We need the seat that joins a robot's base to its track carriage. Datum: its centre, x along the track.

- Below: three box beams along x, 40 mm wide, centred at y = -155, -33 and 155. The seat is welded to them.
- Above: the robot's base, with M16x45 screws at (±170, ±170), 24 mm of each in the base. Two locating pins with 8 mm shanks stand at (-180, -100) and (180, 100). The base is 400 mm square; a socket box on it, 244 mm wide, reaches y = 240.
- Hose post: two M8 at (-177, 225) and (-143, 225). Earth lugs: M6 at (-225, 150) and (-225, -60).
- Eight M6 screws lie underneath at x = 115 ±17.5, y = ±203 ±17.5, and must be reached from above.

Stops can load it with 7.5 kN m of tilt and 8.2 kN m of twist. Carriage and robot, 432 kg, are lifted by it. Room: 550 mm square. 200 a year.

I make the seat a single S235 plate, 500 x 500 x 23 mm, laser cut and welded on. Only then are its top faced and its holes tapped and reamed, so that welding cannot spoil the seat.

The M16 screws set the thickness. They reach 45 - 24 = 21 mm into the plate, and all four stand partly over a beam, so 23 mm leaves 2 mm below their tips. At the worst tilt each screw pulls 7.5 / (2 x 0.34) = 11 kN, which that length of thread bears easily.

But 2 mm is one pitch, and a tap's lead takes two or three: if the holes stopped at the beams, the thread would end too soon and a screw could jam before it clamps the base. So once the plate is welded on, the four 14 mm tapping holes are drilled 23 + 3 x 2 = 29 mm deep, 6 mm of it into the beams, and only then tapped. The full thread then runs through the whole plate, 2 mm past the screws' tips.

The pin holes are reamed to 7.98 mm for a press fit. Eight 19 mm holes let a driver down to the screws underneath; the nearest pass the beams by 1 mm. Four M16 threads at (±225, ±225) take lifting eyes outside the base.

The top is left bright and oiled, because paint would upset both the robot's seat and the earth contacts.

CAD program (CadQuery, mm):

```python
"""Plinth."""

import cadquery as cq

LOCATOR_SHANK = (8, 12)
EDGE_BREAK = 0.3  # on all cut edges that a hand meets; drawn on the plate's outline only
PIN_PRESS = 0.02
ROBOT_X = 280
BASE_BOLT = 170
RAIL_Y = 203
RUNNER_SCREW = 17.5
RUNNER_X = (-350, 395)
PLINTH_W = 500
PLINTH_T = 23
PLINTH_EYE = 225
HOSE_POST_X = 120


def both(v):
    return (-v, v)


LOCATORS = [(100 * side, -180 * side) for side in both(1)]  # a round pin, and one that is relieved along the line between them
PLINTH_EARTHS = [(-PLINTH_EYE, y) for y in (150, -60)]
HOSE_POST_SCREWS = both(17)

plinth = (
    cq.Workplane("XY")
    .box(PLINTH_W, PLINTH_W, PLINTH_T, centered=(True, True, False))
    .edges("|Z").fillet(6)
    .faces("|Z").edges().chamfer(EDGE_BREAK)
    .faces(">Z").workplane(origin=(0, 0, 0))
    .rarray(2 * BASE_BOLT, 2 * BASE_BOLT, 2, 2).hole(16)  # once welded on, drilled 6 mm on into the beams for the tap's lead
    .rarray(2 * PLINTH_EYE, 2 * PLINTH_EYE, 2, 2).hole(16)  # for lifting eyes
    .pushPoints([(HOSE_POST_X - ROBOT_X + x, PLINTH_EYE) for x in HOSE_POST_SCREWS]).hole(8)
    .pushPoints([(y, -x) for x, y in LOCATORS]).hole(LOCATOR_SHANK[0] - PIN_PRESS)  # the robot's base is turned by -90 degrees
    .pushPoints(PLINTH_EARTHS).hole(6)
    # the driver's way to the runner screws
    .pushPoints([
        (RUNNER_X[1] - ROBOT_X + dx, y + dy)
        for y in both(RAIL_Y)
        for dx in both(RUNNER_SCREW)
        for dy in both(RUNNER_SCREW)
    ])
    .hole(19)
)

result = plinth
```
